A parachute canister hangs from two arm stubs of a drone. At each stub an upper saddle lies over the top, and this piece closes the grip from below and sets the height of the canister's bracket.

- The stub is a 51 mm cylinder with thin plastic skin, backed inside. Glued seams run along both sides at axis height and may stand proud.
- Upper saddle: ends 0.5 mm above the stub's axis.
- Two M4 bolts pass down, 34 mm to each side of the axis, and clamp the whole stack.
- The bracket's flat top lies 30 mm below the axis.
- When the parachute fires, each stub sees 225 N downward. The load acts at the canister's axis, 155 mm to one side of the stub's, so it also tips the bracket across the stub with up to 35 N m. The bolts carry that to the upper saddle, which a hollow nipple on top of the stub keys against turning; this piece must keep the bracket from rocking.
- Width along the stub: 20 mm at most.
- 80 a year, used outdoors.

Recoil hangs on the bolts, so this piece works as a spacer in compression. The canister hangs to one side, so the bracket pries about the far bolt: the nearer bolt takes up to 225 x (155 + 34) / 68 = 625 N, and the far end of this piece is pressed with 625 - 225 = 400 N on top of its bolt's clamping. With the bolt tightened to 625 N that makes 1025 N, or 7.4 MPa on the 138 mm2 round the bolt hole. PA12 is enough, and printing gives the half-round seat without a tool.

In plan it is a slot shape, 82 x 14 mm, with its round ends centred on the bolts. That leaves 4.75 mm of material outside each 4.5 mm hole. The flat base rests on the bracket over its full length, which resists rocking across the stub. Each bolt must be tightened to more than 625 N, or the base lifts on the canister's side. The round seat cannot stop the whole grip from turning on the stub; that is left to the friction of the clamped saddles, the nipple and the bracket's hold on the second stub.

The seat is cut to 51.2 mm, so the stub is held without being forced. Under it 30 - 25.6 = 4.4 mm remains, which joins the two bolt columns into one piece.

The top ends 0.5 mm below the axis. With the upper saddle that makes a gap of 1 mm, so tightening the bolts grips the stub before the saddles can touch. Grooves of 2 mm radius at both sides keep the seams from holding the seat off the skin.

The part in CadQuery (millimetres):

```python
"""Saddle bottom."""

import cadquery as cq

CLEAR = {3: 3.4, 4: 4.5, 5: 5.5}  # clearance holes
STUB_D = 51
CLAMP_W = 16
CLAMP_GAP = 1
CLAMP_BORE = STUB_D + 0.2
SADDLE_BOLT_Y = 34
SADDLE_BOTTOM = -30
SADDLE_W = 38
SADDLE_BOLTS = [(0, -SADDLE_BOLT_Y), (0, SADDLE_BOLT_Y)]

saddle = (
    cq.Workplane("XY")
    .workplane(offset=SADDLE_BOTTOM)
    .slot2D(2 * SADDLE_BOLT_Y + CLAMP_W - 2, CLAMP_W - 2, 90)
    .pushPoints(SADDLE_BOLTS)
    .circle(CLEAR[4] / 2)
    .extrude(-SADDLE_BOTTOM - CLAMP_GAP / 2)
)
bore = cq.Workplane("YZ").circle(CLAMP_BORE / 2).extrude(SADDLE_W / 2, both=True)
seams = (  # room for the hull's seam
    cq.Workplane("YZ")
    .rarray(CLAMP_BORE - 2, 1, 2, 1)
    .circle(2)
    .extrude(SADDLE_W / 2, both=True)
)

result = saddle.cut(bore).cut(seams)
```
